- Shroud for a three-wire plug that links a controller card to a drive backplane. A wrong-way plug must not go in.
- Datum: the middle pin at the board's face; x along the pin row, y across it.
- Three pins, 0.64 square at 2.5 pitch, tops at 5.2. They must be guarded from knocks at both ends of the row.
- The plug's nose is 7.1 (x) × 2.9 (y), centred at y = -0.35, and may go down to 1.6 above the board.
- An identical connector stands 5.6 away in y, facing the same way. The board's edge is 6.3 away in x.
- Through-hole soldered from below; 55 °C air.
- Two per card, so 100,000 a year.

The plug sits off the pin line, but that offset alone does not key it. The cavity is 7.3 × 3.1 mm, centred 0.35 mm in front of the pins, with 0.1 mm of clearance a side. A reversed nose fits the cavity just as well: it goes 0.7 mm in and lands on the pin tips, 0.7 mm beside its sockets, where a push can bend them. No cavity can tell this nose from the same nose turned round, so the plug's designer is asked for a leg at each end, 1.4 mm wide, 0.5 mm thick and as deep as the nose, centred on the pin line to run down the keyway outside the end wall. The legs stand 8.7 mm apart, which leaves 0.1 mm to each end wall, and join the nose through the notches, from 3 mm above its tip. On a reversed plug the legs stand 0.7 mm out and land on the rim, 0.6 mm beyond the keyways' edges, before the nose enters. If they are held over the keyways instead, the nose lands on the rear wall. A plug without legs still gets in as far as the pin tips, so the pair is ordered only with them.

The part is a bought, moulded PA6 housing. Its rear wall is 0.6 mm thick and its end walls up to 1.3 mm. The floor is 1.5 mm thick, holds the pins in square holes and stays below the plug's lowest point.

Outside it measures 9.9 × 4.9 mm, which leaves 0.7 mm to its twin. The rim stands 5.9 mm high, 0.7 mm above the pins, and guards them at both ends from anything wider than the 1.6 mm notches there. Between its outer ribs the front wall steps down to 5.2 mm, level with the pin tips.

Three ribs stand on the front wall, whose corners are chamfered 1.2 mm. Each end wall has a keyway 1.6 mm wide, with a notch above it.

The part in CadQuery (millimetres):

```python
"""I2C header."""

import cadquery as cq

HEADER_PIN = 0.64
I2C_W = 9.9
I2C_FRONT = 3.1
I2C_BACK = 1.8
I2C_H = 5.9
I2C_PITCH = 2.5
I2C_WALL, I2C_CHAMFER, I2C_STEP = 0.6, 1.2, 0.7
I2C_FLOOR = 1.5
I2C_RIB_W, I2C_RIB_T, I2C_KEYWAY_L, I2C_KEYWAY_T, I2C_NOTCH_H = 1.2, 0.6, 1.6, 0.7, 1.4
LOW = (True, True, False)

rib_x = I2C_W / 2 - I2C_CHAMFER - I2C_RIB_W / 2
pocket_l = I2C_FRONT + I2C_BACK - I2C_RIB_T - 2 * I2C_WALL

body = (
    cq.Workplane("XY", origin=(0, -I2C_FRONT, 0))
    .box(I2C_W, I2C_FRONT + I2C_BACK, I2C_H, centered=(True, False, False))
    .edges("|Z and <Y")
    .chamfer(I2C_CHAMFER)
)
# Centred on the pins, not on the pocket: the plug's legs run down them and key it
keyways = (
    cq.Workplane("XY")
    .rarray(I2C_W, 1, 2, 1)
    .rect(2 * I2C_KEYWAY_T, I2C_KEYWAY_L)
    .extrude(I2C_H)
)
rib_gaps = (
    cq.Workplane("XY", origin=(0, -I2C_FRONT, 0))
    .rarray(rib_x, 1, 2, 1)
    .rect(rib_x - I2C_RIB_W, 2 * I2C_RIB_T)  # leaves three ribs
    .extrude(I2C_H)
)
pocket = cq.Workplane("XY", origin=(0, I2C_BACK - I2C_WALL - pocket_l / 2, I2C_FLOOR)).box(
    I2C_W - 2 * (I2C_KEYWAY_T + I2C_WALL), pocket_l, I2C_H, centered=LOW
)
# The end walls are notched over their keyways, and the front wall steps down between its outer ribs
notch = cq.Workplane("XY", origin=(0, 0, I2C_H - I2C_NOTCH_H)).box(
    I2C_W, I2C_KEYWAY_L, I2C_H, centered=LOW
)
step = cq.Workplane("XY", origin=(0, -I2C_FRONT / 2, I2C_H - I2C_STEP)).box(
    2 * rib_x - I2C_RIB_W, I2C_FRONT, I2C_H, centered=LOW
)
pins = (
    cq.Workplane("XY")
    .rarray(I2C_PITCH, 1, 3, 1)
    .rect(HEADER_PIN, HEADER_PIN)
    .extrude(I2C_H)
)

result = body.cut(keyways).cut(rib_gaps).cut(pocket).cut(notch).cut(step).cut(pins)
```
